When a robot's base axis overruns, a steel lever swings against a cast lug. Please design the piece between them that takes the blow.

At first touch the lever's round cheek is 80 mm from the lug's flat face. The cheek has a radius of 32 mm and is 25 mm thick, of 450 HB steel. The lug is 52 mm thick, with a 9 mm hole through it on the line of the blow, open from behind. A cast surface lies 20.5 mm below that line.

The drive's own peak presses with 62 kN, which must leave no mark. A full-speed crash brings 7 kJ, to be absorbed within about 45 mm of travel at no more than 200 kN, or the lever suffers. A spent piece is changed on the line. There is one for each direction, so 2,000 a year, indoors.

7 kJ over 40 mm asks for a steady force near 180 kN. A mild steel tube that folds up gives that, where rubber of this size would not.

The tube is 34 mm outside and 23 inside, 492 mm² of S235. In bar this thick S235 yields at 225 MPa, so the tube yields at 492 × 225 = 111 kN, 1.8 times the drive's 62 kN. Folding at 180 kN means a mean stress of 366 MPa, about the steel's strength; that force is an estimate and needs a crush test. S235 may have anything from 360 to 510 MPa, and at 510 the sleeve would fold at 251 kN, over the lever's 200. So one sleeve from each batch of bar must be crushed before the batch is used. Of the 80 mm length 68 are tube; the test must also show that a 40 mm fold does not run solid.

The folded sleeve needs more depth than the casting leaves. Squeezed from 68 mm to 28, the 5.5 mm wall averages 5.5 × 68 / 28 = 13.4 mm. Even if it grows evenly inward and outward, it reaches 14.25 + 6.7 = 20.9 mm from the axis, and the cast surface lies at 20.5. Single folds, some 12 mm deep, can reach 14.25 + 12 + 2.75 = 29 mm. So the casting's designer is asked to lower the surface under each sleeve by 9.5 mm, at its full wall thickness, to 30 mm below the line of the blow, over 80 mm from the lug and 30 mm to each side. The blow then stands 30 mm above the lug's foot in place of 20.5, and that foot must be checked for it. No sleeve is fitted before the casting is lowered.

The end toward the lever is a 12 mm nose that spreads the cheek's contact into the wall. It is a piece of its own, a disc of 42CrMo4 34 mm across, tapped M8 right through and then hardened to 50 HRC. Its spigot, 22.8 mm across and 3 long, enters the tube's 23 mm bore, and the round at the spigot's root, 0.5 mm at most, lies in the bore's chamfer. The edge toward the lever has a 1 mm chamfer. A screw from behind the lug holds the nose against the tube, and slides back through the 9 mm hole as the tube shortens. Both pieces are turned from bar and painted.

In one piece with the tube, the nose would be too soft. The cheek touches it along 25 mm less the 8 mm hole, and at 62 kN the contact pressure is about 2,000 MPa. Such a contact dents steel from about 1.8 times its yield. For S235 that is about 400, so the drive alone would leave a mark of roughly 0.1 mm. The hardened disc yields at about 1,500 MPa and dents from 2,700; the lever's steel, at about 1,200, dents from 2,150.

In a crash each half of the nose carries 90 kN, 9.1 mm from the contact line, on a plastic modulus of 26 × 12² / 4 = 936 mm³. That is 870 MPa, which would bend S235 into the bore, and the disc has 1,500. The contact pressure then rises to 2,000 × √(180 / 62) = 3,400 MPa, which can mark nose and cheek by some hundredths of a millimetre. So the nose is changed with its tube, and any burr on the cheek is dressed off. The model below is the tube alone, 68 mm long, without the nose or the casting.

The model, in build123d:

```python
"""Crush sleeve, the soft tube behind a hard nose. Is changed after a crash; its screw comes from behind the lug, and slides back as the sleeve folds."""

import math
from build123d import *

LEAD_IN = 0.5
CRUSH_D = 34
CRUSH_BORE = 23
CRUSH_LENGTH = 80
CRUSH_NOSE = 12  # a hardened disc, which is a piece of its own


def spot(axis, u, v, h):
    return Vector(*{"X": (h, u, v), "Y": (u, h, v), "Z": (u, v, h)}[axis])


def outline(corners):
    """A sketch through corners (u, v); a third number rounds the corner, or chamfers it if negative."""
    points, ends, edges = [Vector(*c[:2]) for c in corners], [], []
    for k, (point, corner) in enumerate(zip(points, corners)):
        size = corner[2] if len(corner) > 2 else 0
        back, on = (points[k - 1] - point).normalized(), (points[(k + 1) % len(points)] - point).normalized()
        half = math.radians(back.get_angle(on)) / 2
        leg = size / math.tan(half) if size > 0 else -size
        crown = point + (back + on).normalized() * (size / math.sin(half) - size) if size > 0 else None
        ends.append((point + back * leg, crown, point + on * leg))
    for (start, crown, end), following in zip(ends, ends[1:] + ends[:1]):
        if (end - start).length > 1e-6:
            edges.append(Edge.make_line(start, end) if crown is None else Edge.make_three_point_arc(start, crown, end))
        if (following[0] - end).length > 1e-6:
            edges.append(Edge.make_line(end, following[0]))
    return Face(Wire(edges))


def turned(axis, profile, at=(0, 0), mode=Mode.ADD):
    """Revolves a profile of (diameter, h), with corners as in outline."""
    origin, along, out = spot(axis, *at, 0), spot(axis, 0, 0, 1), spot(axis, 1, 0, 0)
    sketch = Plane(origin, out, out.cross(along)) * outline([(d / 2, *rest) for d, *rest in profile])
    revolve(sketch, Axis(origin, along), mode=mode)


hollow = CRUSH_LENGTH - CRUSH_NOSE
with BuildPart() as tube:  # S235; both ends are alike, so it goes on either way round
    turned("Z", [(CRUSH_BORE, 0, -LEAD_IN), (CRUSH_D, 0, -LEAD_IN), (CRUSH_D, hollow, -LEAD_IN), (CRUSH_BORE, hollow, -LEAD_IN)])

result = tube.part
```
